A bedside pump unit of up to 600 g is carried by a soft loop over its top. One of these parts on each side ties the loop to the case. The datum is the case's outer face, on the part's axis.

- The case wall is 2.4 mm thick. The hole, 5.3 mm wide, lies in the seam, half in each shell, so the case can close round the part.
- The loop is 2 mm rubbery strip, 12 mm wide, with a 5 mm hole. It lies against the case, is buttoned on before the case is closed, and must not slip off.
- Load: half the unit's weight with a fivefold snatch, 15 N, across the axis.
- Nothing sharp outside, where the hand goes.
- 40,000 a year.

Since the case closes round it, the stud needs no spring or screw. It is a plain turned shape with a collar at each end, moulded in ABS.

The shank is 5 mm, to suit the loop's hole and turn freely in the wall. Inside, a 6.4 mm collar sits 0.15 mm behind the wall and cannot pass the 5.3 mm hole. Its end tapers, so the loop's hole slips over it. Outside, an 11 mm head covers the loop's 5 mm hole by 3 mm all round. The head is 2.2 mm high with a sloped edge, so it does not catch the hand.

The snatch pulls on the loop about 1 mm outside the wall. That bends the shank with 15 N mm, a little over 1 MPa, so strength decides nothing here.

A 2 mm bore from the inner end leaves a 1.5 mm wall in the shank, so it cools evenly and does not sink.

CAD program (CadQuery, mm):

```python
"""Loop stud. y = 0 is the case's outer face."""

import cadquery as cq

AIR_D = 2
CASE_WALL = 2.4
NEST = 0.15
STUD_D = 5
STUD_HEAD = 11
STUD_BARB = 6.4
LOOP_T = 2

inside = -CASE_WALL - NEST

# Half the stud's outline, with its blind bore, turned about y
stud = (
    cq.Workplane("XY")
    .polyline(
        [
            (0, LOOP_T),
            (AIR_D / 2, LOOP_T),
            (AIR_D / 2, inside - 2),
            (STUD_D / 2 - 0.3, inside - 2),
            (STUD_BARB / 2, inside - 0.8),
            (STUD_BARB / 2, inside),
            (STUD_D / 2, inside),
            (STUD_D / 2, LOOP_T),
            (STUD_HEAD / 2, LOOP_T + 0.1),
            (STUD_HEAD / 2, LOOP_T + 1.2),
            (STUD_HEAD / 2 - 1.5, LOOP_T + 2),
            (1, LOOP_T + 2.2),
            (0, LOOP_T + 2.2),
        ]
    )
    .close()
    .revolve(360, (0, 0, 0), (0, 1, 0))
)

result = stud
```
